- One of four identical pieces in the tether of a screw cap; 200,000 are needed a year.
- Each hooks into the next. The outer two also hook into closed loops of 1.2 mm wire, 3 x 7 mm inside.
- Taut, each piece must add at least 7.4 mm to the tether, from pull point to pull point.
- The tether must fold and swing in any direction when the cap is taken off.
- Nothing may unhook when slack, or under a 20 N tug.
- Used outdoors, in oil and at up to 100 °C, and handled with bare fingers.

Few links with a long pitch keep the count down, so each is a figure eight: a straight 4.6 mm shank with an eye at both ends. It is bent from 1.2 mm half-hard 304 stainless wire, then tumbled to take the edge off the cut ends.

The eyes lie at right angles to each other, so neighbouring eyes cross squarely and the chain folds both ways. Each is 3 mm inside, which leaves a 1.2 mm wire free to roll. Taut, the pull points are 8.2 mm apart.

Each eye turns through 230° and runs on in a 2.8 mm straight tail that ends about 0.3 mm from the shank. A neighbour's wire cannot pass that gap, so no weld is needed. The pull acts about 2.1 mm beside the shank, which keeps the nominal stress below 270 MPa at 20 N.

The model, in OpenSCAD:

```openscad
// Chain link. A figure eight: a straight shank with an eye at each end, at right angles.

$fn = 96;

WIRE_D = 1.2;
EYE_R = 2.1;
LINK_SHANK = 4.6;
LINK_WRAP = 230;
LINK_TAIL = 2.8;

eps = 0.01;

// From the end of a chain link's shank round its upper eye.
module upper_eye() {
    end = 180 - LINK_WRAP;
    translate([EYE_R, 0, LINK_SHANK / 2])
        rotate([90, 0, 0])
            rotate(end) {
                rotate_extrude(angle = LINK_WRAP)
                    translate([EYE_R, 0])
                        circle(d = WIRE_D);
                translate([EYE_R, eps, 0])
                    rotate([90, 0, 0])
                        cylinder(d = WIRE_D, h = LINK_TAIL + eps);
            }
}

module link() {
    union() {
        cylinder(d = WIRE_D, h = LINK_SHANK + 2 * eps, center = true);
        upper_eye();
        rotate(180, [1, -1, 0]) upper_eye();
    }
}

link();
```
